12,000 times a year, this housing closes the back of a robot motor against water jets and carries bearing, brake, resolver and cable outlets. Depths run rearward from its joint face, x/y from the shaft: the body ahead has a 65 mm bore, M3 threads at ±31.5/±17 and a 3 mm dowel, 5.8 proud, at 17.5/−31.5; a 54 mm brake (2.5 N m) bears at −1 with a 28 mm pilot, M3 at 30, 150 and 270° and a dowel at 255°, all on radius 23.5, and a 3.6 x 5.6 mm socket, 7 high, at 57° on radius 24.9; a 28 x 8 bearing under 131 N floats from 1 against a 2 mm spring. A 36.8 mm resolver, turned to zero, is clamped from 14.5 to 22 by M2.5 screws on radius 22 at 90, 210 and 330°; two outlets with M2.5 on a 20.2 mm square and a 16.4 mm foot, sunk 2.2, stand at ±15.2/35, depth 20, their leads running forward and to an earth screw; the cover's M3 sit at ±30.4/±24.5, depth 34.

Nearly every face carries something, so the housing is one die-casting in A380, with a slide from each end; seats are turned and the outlets' pad is milled.

Brake pilot and bearing share one 28 mm bore, which makes them coaxial without a second setting. The wall between brake and rear room is 3.8 mm thick, and two windows in it let the leads pass beside the brake. Three posts carry the resolver, cored from the front so that they do not become solid lumps. A fourth post takes the earth screw.

Under the pad the room's roof drops from 31.8 to 28 mm above the axis at the outlets' screws, which gives 7 mm of metal for 4.7 mm of thread. The spigot has an O-ring groove. The dowel lies outside that ring, so its hole is blind, in a boss of its own. The lower front corners are thin, at 1.8 mm.

The model, in build123d:

```python
"""Rear housing. z runs rearward from its joint face, with y up and x to the right as seen from the rear.

Sizes named ..._AT are depths behind the front flange face of the main housing, the body ahead; the joint face lies at HOUSING_L.
"""

import functools
import math
from build123d import *

FRAME, BAND, FLANGE_T, FLANGE_R, HOUSING_L = 70, 42, 7, 3.5, 138
WAIST_R, RIB_R, RIB_TOE_AT, RIB_AT = 34, 36.5, 20.5, 23.7
EDGE_R, ROOT_R, SMALL_R, LEAD_IN = 1.2, 1, 0.6, 0.5
SIDE_DRAFT, RECESS_DRAFT, CORE_DRAFT = 0.6, 2, 1.5
SPIGOT_D = 65
TIE_X, TIE_Y = 31.5, 17
TIES = [(i * TIE_X, j * TIE_Y) for i in (1, -1) for j in (1, -1)]
DOWEL_XY = (17.5, -31.5)
DOWEL_REAMED = 4.5
DOWEL_DRILLED = 5.2
DOWEL_CLEAR_DEPTH = 6.8
DOWEL_CLEAR = 3.1
DOWEL_BOSS_D, DOWEL_BOSS_TOP = 7, 9.6  # it keeps the dowel's hole blind in the rear housing
M3_SHORT = (3, 0.5, 7, 8.5)
M25_PAD = (2.5, 0.45, 4.7, 5.5)
M25_POST = (2.5, 0.45, 6, 7.5)
M3_CLEAR = 3.4
DRILL_POINT = 140
MOUTH = 0.15
REAR_BEARING, REAR_BEARING_AT = (12, 28, 8, 17.1), 139  # 6001
WAVE_H = 2
BRAKE_FACE_AT = 137
BRAKE_SCREW_R = 23.5
BRAKE_SCREW_ANGLE = 30
BRAKE_DOWEL_ANGLE = 255
RESOLVER_D = 36.8
RESOLVER_RIM_L = 7.5
RESOLVER_AT = 152.5
CLAMP_R = 22
CLAMP_ANGLE = 90
HEEL_R, HEEL_H = 24.2, 0.25  # each clamp bridges from a heel on its post to the rim, so it squeezes whatever the rim's tolerance
SHAFT_CHAMFER = 0.4
REAR_L, REAR_FLANGE_T, PAD_W, PAD_FRONT, PAD_CORNER_R = 34, 2.8, 59, 1, 1.7
CHANNEL_R, LUG_X, LUG_Y, LUG_R, LUG_SLOPE, LUG_TOE, LUG_RAMP = 3.4, 30.4, 24.5, 3.4, 25, 14.5, 2.5
LUGS = [(i * LUG_X, j * LUG_Y) for i in (1, -1) for j in (1, -1)]
SPIGOT_L, SPIGOT_BORE, SPIGOT_PLAY = 6, 59.2, 0.04
O_GROOVE_W = 2
O_GROOVE_DEPTH = 1.25
O_GROOVE_FROM = 2
ROOM_TOP, ROOM_RIB, ROOM_RIB_W, ROOM_SIDE, ROOM_BOTTOM, ROOM_CORNER_R, BAY_X, BAY_Y = 31.8, 28, 3.8, 26, 32.2, 1.6, 32.2, 10.6
REAR_BOSS_D, REAR_BOSS_BORE, REAR_BOSS_END, POST_W, EARTH_R = 34, 21, 13.5, 7, 28.5
POST_CORE_D, POST_CORE_L = 5, 13.5
POST_TOP = RESOLVER_AT + RESOLVER_RIM_L - HOUSING_L
SPRING_SEAT = REAR_BEARING_AT + REAR_BEARING[2] + WAVE_H - HOUSING_L
WINDOW_R = 25.8
WINDOW_W = 7
WINDOW_ANGLE = 57
WINDOW_SPAN = 18
WINDOW_ANGLES = (WINDOW_ANGLE, 180 - WINDOW_ANGLE)
EARTH_TOP = 21
FOOT_X = 24
SWIVEL_AT, SWIVEL_Y = 158, 15.2
PAD_RECESS_D, PAD_RECESS_H, PAD_HOLE = 17, 2.4, 14  # the leads' plugs pass the hole
PLATE_HOLES = 20.2
BASE = (Align.CENTER, Align.CENTER, Align.MIN)


def tan(degrees):
    return math.tan(math.radians(degrees))


def polar(radius, degrees):
    return radius * math.cos(math.radians(degrees)), radius * math.sin(math.radians(degrees))


def thirds(start):
    return [start + 120 * k for k in range(3)]


def mirrored(half):
    """A closed outline from its right half."""
    return half + [(-x, y) for x, y in reversed(half) if x]


def lathe_section(points):
    """A half section (radius, z) to revolve about z."""
    with BuildSketch(Plane.XZ) as section:
        Polygon(*points, align=None)
    return section.sketch


def ring_section(inside, outside, z0, z1, edge=0.0):
    """The half section of a ring, with its edges chamfered."""
    with BuildSketch(Plane.XZ) as section:
        with Locations((inside / 2, z0)):
            Rectangle((outside - inside) / 2, z1 - z0, align=Align.MIN)
        if edge:
            chamfer(section.vertices(), edge)
    return section.sketch


@functools.cache
def tapped_hole(thread, pitch, depth, drilled):
    """A blind tapped hole that runs from z = 0 toward -z."""
    r, core = thread / 2, (thread - pitch) / 2
    with BuildPart() as hole:
        revolve(lathe_section([(0, 0), (r + MOUTH, 0), (r, -MOUTH), (r, -depth), (core, -depth), (core, -drilled), (0, -drilled - core / tan(DRILL_POINT / 2))]), Axis.Z)
    return hole.part


def frame_outline():
    """The 70 mm square, its sides drafted from the parting line."""
    side = FRAME / 2 - FRAME / 2 * tan(SIDE_DRAFT)
    with BuildSketch() as outline:
        Polygon(*mirrored([(side, -FRAME / 2), (FRAME / 2, 0), (side, FRAME / 2)]), align=None)
        fillet([v for v in outline.vertices() if abs(v.Y) > 1], FLANGE_R)
    return outline.sketch


def corner_recess():
    """One of the four recesses behind the flange, with the rib that stands in it."""
    far, lean = FRAME / 2 + 5, tan(RECESS_DRAFT)
    wall = lambda height: BAND / 2 + (FRAME / 2 - height) * lean
    root = wall(BAND / 2)
    with BuildPart() as recess:
        with BuildSketch(Plane.XY.offset(FLANGE_T - 1)):
            Polygon((root, root), (far, wall(far)), (far, far), (wall(far), far), align=None)
        extrude(amount=HOUSING_L)
        split(bisect_by=Plane((0, FRAME / 2, FLANGE_T), x_dir=(1, 0, 0), z_dir=(0, tan(SIDE_DRAFT), 1)))
        revolve(lathe_section([(0, 0), (WAIST_R, 0), (WAIST_R, RIB_TOE_AT), (RIB_R, RIB_AT), (RIB_R, 2 * HOUSING_L), (0, 2 * HOUSING_L)]), Axis.Z, mode=Mode.SUBTRACT)
        fillet([e for e in recess.edges() if max(e.center().X, e.center().Y) < far - 1 and e.center().Z < HOUSING_L], ROOT_R)
    return recess.part


@functools.cache
def housing_skin(stock=0.0):
    """The main housing's outside, solid, with so much stock on both end faces."""
    with BuildPart() as skin:
        extrude(Pos(0, 0, -stock) * frame_outline(), HOUSING_L + 2 * stock)
        outside = skin.faces()
        upper = corner_recess().fuse(corner_recess().mirror(Plane.YZ))
        add([upper, upper.mirror(Plane.XZ)], mode=Mode.SUBTRACT)
        on_frame = lambda p: min(face.distance_to(p) for face in outside) < 1e-3
        rim = [e for e in skin.edges() if FLANGE_T - 0.01 < (e @ 0.5).Z < HOUSING_L - 1 and abs((e @ 0.5).Y) > 1 and on_frame(e @ 0.5)]
        fillet(rim, EDGE_R)
    return skin.part


def closed_on_axis(points):
    return lathe_section([(0, points[0][1]), *points, (0, points[-1][1])])


def dowel_hole(drilled, reamed=None, depth=DOWEL_DRILLED):
    """A blind hole for one end of the dowel, from z = 0 toward -z."""
    r, core = (reamed or drilled) / 2, drilled / 2
    step = [(r, -DOWEL_REAMED), (core, -DOWEL_REAMED)] if reamed else []
    with BuildPart() as hole:
        revolve(lathe_section([(0, 0), (r + MOUTH, 0), (r, -MOUTH), *step, (core, -depth), (0, -depth - core / tan(DRILL_POINT / 2))]), Axis.Z)
    return hole.part


def lug_outline():
    """The lug of one cover screw, on the upper right."""
    x, y = polar(LUG_R, 90 - LUG_SLOPE)
    inner = FOOT_X
    run = LUG_X + x - inner
    under = polar(LUG_R, RECESS_DRAFT - 90)
    with BuildSketch() as lug:
        with BuildLine():
            arc = CenterArc((LUG_X, LUG_Y), LUG_R, RECESS_DRAFT - 90, 180 - LUG_SLOPE - RECESS_DRAFT)
            Polyline(arc @ 1, (inner, LUG_Y + y + run * tan(LUG_SLOPE)), (inner, LUG_Y + under[1] - (LUG_X - inner) * tan(RECESS_DRAFT)), arc @ 0)
        make_face()
    return lug.sketch


def fourfold(shape):
    upper = [shape, shape.mirror(Plane.YZ)]
    return upper + [s.mirror(Plane.XZ) for s in upper]


def rear_outline(channels=True):
    """The rear housing's section: pad on top, side bands, and a channel for the key behind each housing screw."""
    half, shelf, corner = FRAME / 2, TIE_Y - CHANNEL_R, PAD_W / 2 - BAND / 2
    step = [(half, shelf - (half - TIE_X) * tan(RECESS_DRAFT)), (TIE_X, shelf), (PAD_W / 2, shelf)] if channels else [(half, shelf), (LUG_X + LUG_R, LUG_Y), (PAD_W / 2, LUG_Y)]
    right = [(0, -half), (BAND / 2, BAND / 2 * tan(SIDE_DRAFT) - half), (PAD_W / 2, corner - half - 0.5), *[(x, -y) for x, y in reversed(step)], *step, (PAD_W / 2, half)]
    with BuildSketch() as outline:
        Polygon(*mirrored(right), align=None)
        fillet([v for v in outline.vertices() if abs(v.X) > 1 and (abs(v.Y) > LUG_Y + 1 or abs(v.X) > half - 0.01)], EDGE_R)
        if channels:
            with Locations(*TIES):
                Circle(CHANNEL_R, mode=Mode.SUBTRACT)
    return outline.sketch


def room_outline():
    """The mouth of the room round the resolver, with ribs for the receptacles' screws and a bay in each side band."""
    inner, outer = SWIVEL_Y - PLATE_HOLES / 2, SWIVEL_Y + PLATE_HOLES / 2
    right = [(BAND / 2 - 1, -ROOM_BOTTOM), (ROOM_SIDE, 6 - ROOM_BOTTOM), (ROOM_SIDE, -BAY_Y - 2), (ROOM_SIDE + 3, -BAY_Y), (BAY_X, -BAY_Y), (BAY_X, BAY_Y), (ROOM_SIDE + 3, BAY_Y),
             (ROOM_SIDE, BAY_Y + 2), (ROOM_SIDE, TIE_Y + 3), (outer + 1.5, LUG_Y - 1), (outer + 1.5, ROOM_RIB), (outer - ROOM_RIB_W / 2, ROOM_RIB), (outer - ROOM_RIB_W, ROOM_TOP),
             (inner + ROOM_RIB_W, ROOM_TOP), (inner + ROOM_RIB_W / 2, ROOM_RIB), (inner - ROOM_RIB_W / 2, ROOM_RIB), (inner - ROOM_RIB_W / 2 - 0.7, ROOM_TOP)]
    with BuildSketch() as outline:
        Polygon(*mirrored(right), align=None)
        fillet(outline.vertices(), ROOM_CORNER_R)
    return outline.sketch


def window_outline(angle=0.0, more=0.0):
    with BuildSketch(Plane.XY.offset(REAR_FLANGE_T)) as outline:
        SlotArc(Edge.make_circle(WINDOW_R, start_angle=angle - WINDOW_SPAN / 2, end_angle=angle + WINDOW_SPAN / 2), WINDOW_W + 2 * more)
    return outline.sketch


def windows():
    """The two windows for the leads, power on the right and signal on the left."""
    with BuildPart() as cores:
        for angle in WINDOW_ANGLES:
            extrude(window_outline(angle), -REAR_FLANGE_T - 2, taper=RECESS_DRAFT)
    return cores.part


def post_cores():
    """Pins that core the three resolver posts from the front."""
    with BuildPart() as cores:
        with BuildSketch(Plane.XY.offset(BRAKE_FACE_AT - HOUSING_L - 1)):
            with PolarLocations(CLAMP_R, 3, CLAMP_ANGLE):
                Circle(POST_CORE_D / 2)
        extrude(amount=POST_CORE_L, taper=RECESS_DRAFT)
        fillet(cores.edges().group_by(Axis.Z)[-1], ROOT_R)
    return cores.part


@functools.cache
def rear_skin(stock=0.0):
    """The rear housing's outside, solid, with so much stock on both end faces."""
    joint = housing_skin().faces().sort_by(Axis.Z)[-1]
    with BuildPart() as skin:
        extrude(Pos(0, 0, -HOUSING_L - stock) * joint, REAR_FLANGE_T + stock, dir=(0, 0, 1))
        extrude(Pos(0, 0, REAR_FLANGE_T) * rear_outline(), REAR_L + stock - REAR_FLANGE_T)
        with BuildPart():  # the pad's front edge, over the flange; the two lower corners reach as far forward and close the room there
            with BuildSketch(Plane.XZ) as plan:
                with Locations((0, PAD_FRONT)):
                    Rectangle(PAD_W, REAR_FLANGE_T - PAD_FRONT, align=(Align.CENTER, Align.MIN))
                fillet(plan.vertices().group_by(Axis.Y)[0], PAD_CORNER_R)
            extrude(amount=FRAME, both=True)
            extrude(rear_outline(), REAR_L, mode=Mode.INTERSECT)
        with BuildPart(mode=Mode.PRIVATE) as lug:
            extrude(Pos(0, 0, LUG_TOE) * lug_outline(), REAR_L + stock - LUG_TOE)
            split(bisect_by=Plane((PAD_W / 2, 0, LUG_TOE), x_dir=(0, 1, 0), z_dir=(-LUG_RAMP, 0, LUG_X + LUG_R - PAD_W / 2)))
            fillet([e for e in lug.faces().filter_by(lambda f: f.normal_at().Z < -0.1 and f.normal_at().X > 0.1).edges() if e.center().X > PAD_W / 2 + 0.01], ROOT_R)
        add(fourfold(lug.part))
        under_pad = lambda p: abs(abs(p.X) - PAD_W / 2) < 0.01 and LUG_Y + LUG_R < p.Y < FRAME / 2 - 2 * EDGE_R and LUG_TOE + 1 < p.Z < REAR_L - 1
        fillet([e for e in skin.edges() if under_pad(e @ 0.5)], SMALL_R)
    return skin.part


@functools.cache
def rear_room(stock=0.0):
    """What the rear core leaves hollow: all but the bearing's boss, three resolver posts, the earth post and the dowel's boss."""
    lean = tan(CORE_DRAFT)
    with BuildPart() as room:
        extrude(Pos(0, 0, REAR_L) * room_outline(), REAR_FLANGE_T - REAR_L, taper=CORE_DRAFT)
        with BuildSketch(Plane.XY.offset(REAR_BOSS_END)):
            Circle(REAR_BOSS_D / 2)
        extrude(amount=REAR_FLANGE_T - REAR_BOSS_END - 1, taper=-CORE_DRAFT, mode=Mode.SUBTRACT)
        with BuildSketch(Plane.XY.offset(POST_TOP + stock)):
            with PolarLocations(CLAMP_R - 1, 3, CLAMP_ANGLE):
                SlotCenterToCenter(2, POST_W - 2 * stock * lean)
        extrude(amount=REAR_FLANGE_T - POST_TOP - stock - 1, taper=-CORE_DRAFT, mode=Mode.SUBTRACT)
        with BuildSketch(Plane.XY.offset(EARTH_TOP)):
            with Locations((EARTH_R + 2, 0)):
                SlotCenterToCenter(4, POST_W)
        extrude(amount=REAR_FLANGE_T - EARTH_TOP - 1, taper=-CORE_DRAFT, mode=Mode.SUBTRACT)
        with BuildSketch(Plane.XY.offset(DOWEL_BOSS_TOP)):
            with Locations(DOWEL_XY):
                Circle(DOWEL_BOSS_D / 2)
        extrude(amount=REAR_FLANGE_T - DOWEL_BOSS_TOP - 1, taper=-2 * CORE_DRAFT, mode=Mode.SUBTRACT)
        beside_earth = lambda p: BAY_X - 2 < p.X and abs(p.Y) < POST_W and REAR_FLANGE_T + 1 < p.Z < EARTH_TOP - 1
        fillet([e for e in room.edges() if beside_earth(e @ 0.5)], ROOT_R)
        fillet(room.edges().group_by(Axis.Z)[0], SMALL_R)
    return room.part


def spigot_outside():
    r = (SPIGOT_D - SPIGOT_PLAY) / 2
    return [(r - LEAD_IN, -SPIGOT_L), (r, LEAD_IN - SPIGOT_L), (r, 0)]


def rear_bore():
    """From the front, as (radius, z): the spigot's bore, the brake's face, the floating bearing's seat (H7), the spring's shoulder."""
    face, r = BRAKE_FACE_AT - HOUSING_L, REAR_BEARING[1] / 2 + 0.01
    return [(SPIGOT_BORE / 2 + LEAD_IN, -SPIGOT_L), (SPIGOT_BORE / 2, LEAD_IN - SPIGOT_L), (SPIGOT_BORE / 2, face), (r + LEAD_IN, face), (r, face + LEAD_IN), (r, SPRING_SEAT),
            (REAR_BOSS_BORE / 2, SPRING_SEAT), (REAR_BOSS_BORE / 2, REAR_BOSS_END)]


def resolver_seat():
    """From the heels of the three posts inward, as (radius, z)."""
    r, top = RESOLVER_D / 2 + 0.02, POST_TOP - HEEL_H
    return [(HEEL_R + HEEL_H, POST_TOP), (HEEL_R, top), (r + SHAFT_CHAMFER, top), (r, top - SHAFT_CHAMFER), (r, RESOLVER_AT - HOUSING_L)]


def pad_holes():
    """The receptacles' eight screws, as (x, z) on the pad."""
    return [(side * SWIVEL_Y + i * PLATE_HOLES / 2, SWIVEL_AT - HOUSING_L + j * PLATE_HOLES / 2) for side in (1, -1) for i in (1, -1) for j in (1, -1)]


groove_d = SPIGOT_D - 2 * O_GROOVE_DEPTH
with BuildPart() as housing:
    add(rear_skin())
    revolve(closed_on_axis(spigot_outside()), Axis.Z)
    revolve(ring_section(groove_d, SPIGOT_D, -O_GROOVE_FROM - O_GROOVE_W, -O_GROOVE_FROM), Axis.Z, mode=Mode.SUBTRACT)
    add(rear_room(), mode=Mode.SUBTRACT)
    revolve(closed_on_axis(rear_bore()), Axis.Z, mode=Mode.SUBTRACT)
    revolve(closed_on_axis(resolver_seat()), Axis.Z, mode=Mode.SUBTRACT)
    add([windows(), post_cores()], mode=Mode.SUBTRACT)
    with Locations(*TIES):
        Cylinder(M3_CLEAR / 2, REAR_FLANGE_T, align=BASE, mode=Mode.SUBTRACT)
    with Locations(*[(*polar(BRAKE_SCREW_R, a), -2) for a in thirds(BRAKE_SCREW_ANGLE)]):
        Cylinder(M3_CLEAR / 2, REAR_FLANGE_T + 2, align=BASE, mode=Mode.SUBTRACT)
    with Locations((*polar(BRAKE_SCREW_R, BRAKE_DOWEL_ANGLE), -2)):
        Cylinder(DOWEL_CLEAR / 2, REAR_FLANGE_T + 2, align=BASE, mode=Mode.SUBTRACT)
    with Locations(Location(DOWEL_XY, (180, 0, 0))):
        add(dowel_hole(DOWEL_CLEAR, depth=DOWEL_CLEAR_DEPTH), mode=Mode.SUBTRACT)
    with Locations(*[(x, y, REAR_L) for x, y in LUGS]):
        add(tapped_hole(*M3_SHORT), mode=Mode.SUBTRACT)
    with Locations(*[(*polar(CLAMP_R, a), POST_TOP - HEEL_H) for a in thirds(CLAMP_ANGLE)]):
        add(tapped_hole(*M25_POST), mode=Mode.SUBTRACT)
    with Locations((EARTH_R, 0, EARTH_TOP)):
        add(tapped_hole(*M3_SHORT), mode=Mode.SUBTRACT)
    with Locations(*[Location((x, FRAME / 2, z), (-90, 0, 0)) for x, z in pad_holes()]):
        add(tapped_hole(*M25_PAD), mode=Mode.SUBTRACT)
    with Locations(*[Location((side * SWIVEL_Y, FRAME / 2, SWIVEL_AT - HOUSING_L), (-90, 0, 0)) for side in (1, -1)]):
        CounterBoreHole(PAD_HOLE / 2, PAD_RECESS_D / 2, PAD_RECESS_H, FRAME / 2 - ROOM_RIB)

result = housing.part
```
